Hot acid enters and leaves a bellows pump through PFA tube, 19 x 16 mm. This part joins the tube's fitting to the pump head. Each pump has two, so 600 a year. Depths and heights are from the flat spot face on the head.

- Head: spot face 38 mm across, sunk up to 4 mm. Thread M27 x 2, 18 mm deep, then a 25 mm bore to 21.5 mm. There a 45° seat narrows from 21 to 16 mm.
- The joint must be able to go 1 mm deeper when it is retightened after the first hot run.
- Tube side: a sleeve 21.8 mm across, with a 45° nose and a 16 mm bore, slips in by hand. Behind its nose, the tube on its 19 mm waist measures 21.6 mm. A union nut, M30 x 2, presses it home.
- The front plate is 29 mm from the port's axis. Height for port and nut: 50.5 mm.
- Liquid at 0.4 MPa and 10 to 100 °C; only virgin fluoropolymer may touch it.

Two seals have to hold in a material that creeps, without an O-ring in the acid. Both are therefore 45° cones pressed by threads, and tightening them further takes up what has crept. The body is turned from PTFE.

The nose reaches 24.5 mm below the collar. It meets its seat while the collar is still 1 mm off the spot face, so the thread loads the cone and not the collar.

At the other end a 22 mm socket takes the sleeve with 0.2 mm of play and ends in a 45° floor. The 16 mm bore runs through, the same as the tube's.

Both threads start with a 3 mm relief. The lower one leaves a 4 mm wall, 251 mm² in section. Pressure on the 21 mm seat gives 0.4 x 346 = 138 N, or 0.55 MPa there.

The collar is 36 mm across, to enter the spot face. Its two flats, 32 mm apart, are on the outer 12 mm, where a spanner clears the head.

The part in build123d (millimetres):

```python
"""Port body.

z = 0 is the collar's underside, 1 mm above the head's spot face until the joint is retightened; z runs toward the tube.
"""

from build123d import *

HEAD_D = 144
BORE = 16
COLLAR_D, COLLAR_L, COLLAR_FLATS, FLATS_L = 36, 25, 32, 12
STUD_M = 27
UNION_M = 30
STUD_L = 15
UNION_L = 14
CONE_TIP, CONE_SEAT = 17, 21  # port and sleeve seal on 45 degree cones, which their threads press home
NOSE_D, SOCKET_D, SOCKET_Z = STUD_M - 3, 22, 28
STUD_DRILL = 22.5
PORT_TOP, NOSE_L = COLLAR_L + UNION_L, STUD_DRILL + (CONE_SEAT - CONE_TIP) / 2
PORT_STUD = [(CONE_TIP, -NOSE_L), (NOSE_D, (NOSE_D - CONE_TIP) / 2 - NOSE_L), (NOSE_D, -STUD_L),
             (STUD_M, 1.5 - STUD_L), (STUD_M, 0), (COLLAR_D, 0)]
PORT_UNION = [(COLLAR_D, COLLAR_L), (UNION_M, COLLAR_L), (UNION_M, PORT_TOP - 1.5), (UNION_M - 3, PORT_TOP)]
PORT_SOCKET = [(BORE, SOCKET_Z), (SOCKET_D, SOCKET_Z + (SOCKET_D - BORE) / 2), (SOCKET_D, PORT_TOP - 1.5), (SOCKET_D + 2, PORT_TOP)]
PORT_RELIEFS = [(NOSE_D, -3, 0), (UNION_M - 3, COLLAR_L, COLLAR_L + 3)]
CUT = Mode.SUBTRACT


def turned(outside, inside=None):
    """Revolves what lies between two outlines."""
    inside = inside or [(0, outside[0][1]), (0, outside[-1][1])]
    with BuildSketch(Plane.XZ) as half:
        Polygon(*[(d / 2, z) for d, z in outside + inside[::-1]], align=None)
    revolve(half.sketch, Axis.Z)


def groove(d, z0, z1):
    """An outside groove, down to d."""
    with BuildSketch(Plane.XY.offset(z0)) as ring:
        Circle(HEAD_D)
        Circle(d / 2, mode=CUT)
    extrude(ring.sketch, z1 - z0, mode=CUT)


with BuildPart() as body:
    turned(PORT_STUD + PORT_UNION, [(BORE, PORT_STUD[0][1])] + PORT_SOCKET)
    for relief in PORT_RELIEFS:
        groove(*relief)
    with Locations((0, 0, COLLAR_L - FLATS_L)), PolarLocations(COLLAR_FLATS / 2, 2, 90):
        Box(COLLAR_D, COLLAR_D, FLATS_L, align=(Align.MIN, Align.CENTER, Align.MIN), mode=CUT)

result = body.part
```
